Between the two 42 mm plates of an air gripper, 15 mm apart, lies a metal core that must be shut off from splashes. Two of these pieces enclose it; 1,000 a year.

Datum: gripper axis at mid-gap, y rearward, mm.

- Core: 13.6 high; front at y −17, two faces at 45° and 15 from the axis, sides within x ±18, tail 31 wide running to y 18. It should float midway between the plates.
- Finger roots leave the 45° faces, 19 wide, centred 3 outboard, over the full gap.
- Elbow stems, hexagons 7 across flats, leave both sides at y 2.5. They are tightened before this part goes on.
- On the axis, a 15 post from below and a 19 boss from above, which arrives 0.4 rearward and slides forward.
- A 3 mm dowel rises at y −11.
- Behind y 14.5 a block with a 36 wide recess takes over. The recess runs to y 18, with corners of radius 3.2, and is open below. The upper plate's rim runs into the block through a 2.7 fillet; the lower plate stays round and is cut off at y 17.7.

Because the elbows are already in place, a closed ring could not go on. I split it at mid-height, through the stems and finger roots, and shape both halves alike, so one mould makes them. Silicone closes the joints by its own squeeze. The half is compression moulded and needs no side pins, since every side opening runs out at the split.

Its wall is 7.65 mm high for half the gap of 7.5, so each plate squeezes it by 0.15 mm. The gates for the fingers are 0.15 mm tight on each side for the same reason. Outside it measures 41.6 mm, a little inside the plates' rims.

A 0.6 mm floor lies against the plate. Two pips and a rib, 0.25 mm high, hold the core off it and centre it. The floor's hole is 20.6 mm, which lets the boss arrive 0.4 mm off centre.

The core's two rear corners reach past the round lower plate. A floor that ended behind the rib, at y 13.5, would leave up to 4.2 mm of their width bare to splashes from below, and the 0.3 mm slit between that plate and the block would bare the tail's edge as well. So the floor and the wall's ends run on to y 18.15, into the rear block, and follow the recess's corners, about the same centres, at a radius of 3.35 mm. The block comes down clear of them, 0.4 mm rearward, and squeezes them by 0.15 mm as it slides forward. Above the floor, the way for the tail stays open, 31.2 mm wide.

The part in build123d (millimetres):

```python
"""Hub. The lower half: a wall on a floor. Turned over, it is the upper half."""

import math
from build123d import *

PLATE_D = 42
HUB_H = 15
BLOCK_FRONT = 14.5
WAIST_R = 2.7  # fillet between the upper plate's rim and the block
BOSS_D = 19
RECESS_W, RECESS_R, SEAL_FACE = 36, 3.2, 18  # the block's recess, which takes the tail of the hub core
DRAW = 0.4  # the upper plate, with its boss, comes down this far behind its place, and is then drawn forward
DOWEL_D = 3
DOWEL_Y = -11
DOWEL_PLAY = 0.2
FINGER_ANGLE = 45  # of each finger's X, from straight ahead
LIP_ENDS = (-8, 12.5)
SEAM_H, SEAM_PROUD = 0.3, 0.15
CORE_FACE = 15  # the root seats here
ROOT_SIDES, ROOT_R = (-6.5, LIP_ENDS[1]), 1.5
HUB_D = 41.6
FLOOR_T = 0.6
PIP_D, PIP_H, PIP_AT = 3, 0.25, (11, -6.5)  # two on each floor; with the sill they hold the core midway between the plates
SILL_W, SILL_END = 1.5, 13.5  # a rib as high as the pips, which closes round the core's tail
HUB_SQUEEZE = 0.15  # of its wall into each plate, 2% in all, of its rear end into the block's recess, and of the fingers' roots all round, which shuts these joints
HUB_PLAY = 0.1
FLOOR_TOP = FLOOR_T - HUB_H / 2
CORE_W, CORE_SIDE_END, CORE_NOSE, CORE_CORNER_R = 36, 6, 17, 0.7
TAIL_W, TAIL_START, TAIL_BLEND = 31, 10, 5.5
ELBOW_Y = 2.5
ELBOW_HEX = 7
UP = (Align.CENTER, Align.CENTER, Align.MIN)
SIDES = (-1, 1)


def finger_place(side, z=0):
    """A finger's frame. The left finger is the right one, turned over."""
    return Pos(0, 0, z) * Rot(0, 0 if side > 0 else 180, 0) * Rot(0, 0, FINGER_ANGLE - 90)


def core_outline(grown=0):
    """The hub core's plan, grown all round: a nose, a face for each finger, the sides and the tail."""
    a = math.radians(FINGER_ANGLE)
    face, nose, side, tail = CORE_FACE + grown, CORE_NOSE + grown, CORE_W / 2 + grown, TAIL_W / 2 + grown
    right = [((face - nose * math.cos(a)) / math.sin(a), -nose), (side, (side * math.sin(a) - face) / math.cos(a)),
             (side, CORE_SIDE_END), (tail, TAIL_START), (tail, SEAL_FACE + grown)]
    with BuildSketch(mode=Mode.PRIVATE) as plan:
        Polygon(*right, *[(-x, y) for x, y in reversed(right)], align=None)
        fillet(plan.vertices().filter_by_position(Axis.Y, TAIL_START, TAIL_START), TAIL_BLEND - grown)
        fillet(plan.vertices().group_by(Axis.Y)[-1], CORE_CORNER_R + grown)
    return plan.sketch


def hub_outline():
    """The hub follows the upper plate's rim and waist, a little inside them."""
    inset = (PLATE_D - HUB_D) / 2
    waist_x = math.sqrt((PLATE_D / 2 + WAIST_R) ** 2 - (BLOCK_FRONT - WAIST_R) ** 2) - WAIST_R - inset
    with BuildSketch(mode=Mode.PRIVATE) as plan:
        Circle(HUB_D / 2)
        Rectangle(2 * waist_x, HUB_D, align=(Align.CENTER, Align.MIN))
        fillet([v for v in plan.vertices() if abs(abs(v.X) - waist_x) < 1e-3 and v.Y < BLOCK_FRONT], WAIST_R + inset)
    return plan.sketch


def root_outline(grown=0):
    """A finger root's plan from the core's face outward, grown to both sides."""
    with BuildSketch(mode=Mode.PRIVATE) as plan:
        with Locations((CORE_FACE, sum(ROOT_SIDES) / 2)):
            RectangleRounded(PLATE_D, ROOT_SIDES[1] - ROOT_SIDES[0] + 2 * grown, ROOT_R + grown, align=(Align.MIN, Align.CENTER))
    return plan.sketch


with BuildPart() as hub:
    extrude(hub_outline(), -HUB_H / 2 - HUB_SQUEEZE)
    with BuildSketch():
        add(hub_outline())
        offset(amount=SEAM_PROUD)
    extrude(amount=-SEAM_H / 2)
    for z, amount in ((FLOOR_TOP, HUB_H), (-HUB_H / 2, -HUB_SQUEEZE)):
        with BuildSketch(Plane.XY.offset(z)):
            add(core_outline(HUB_PLAY))
            with Locations((0, SILL_END)):  # the way for the tail runs out behind
                Rectangle(TAIL_W + 2 * HUB_PLAY, HUB_D, align=(Align.CENTER, Align.MIN))
        extrude(amount=amount, mode=Mode.SUBTRACT)
    with Locations(*[(side * PIP_AT[0], PIP_AT[1], FLOOR_TOP) for side in SIDES]):
        Cylinder(PIP_D / 2, PIP_H, align=UP)
    with BuildSketch(Plane.XZ.offset(-SILL_END)):
        Rectangle(TAIL_W + 2 * HUB_PLAY, -FLOOR_TOP, align=(Align.CENTER, Align.MAX))
        Rectangle(TAIL_W + 2 * (HUB_PLAY - PIP_H), -FLOOR_TOP - PIP_H, align=(Align.CENTER, Align.MAX), mode=Mode.SUBTRACT)
    extrude(amount=SILL_W)
    # floor and wall end in the block's recess, and follow its corners
    with BuildSketch():
        with Locations((0, BLOCK_FRONT)):
            Rectangle(HUB_D, HUB_D, align=(Align.CENTER, Align.MIN))
        RectangleRounded(RECESS_W + 2 * HUB_SQUEEZE, 2 * (SEAL_FACE + HUB_SQUEEZE), RECESS_R + HUB_SQUEEZE, mode=Mode.SUBTRACT)
    extrude(amount=-HUB_H, mode=Mode.SUBTRACT)
    # a gate for each finger's root: the fingers are moulded apart, so that their cores can be drawn
    for side in SIDES:
        extrude(finger_place(side) * root_outline(-HUB_SQUEEZE), HUB_H, both=True, mode=Mode.SUBTRACT)
    Hole(BOSS_D / 2 + 2 * DRAW)
    with Locations((0, DOWEL_Y)):
        Hole(DOWEL_D / 2 + DOWEL_PLAY)
    with Locations((0, ELBOW_Y)):
        Cylinder(ELBOW_HEX / 2, 2 * HUB_D, rotation=(0, 90, 0), mode=Mode.SUBTRACT)

result = hub.part
```
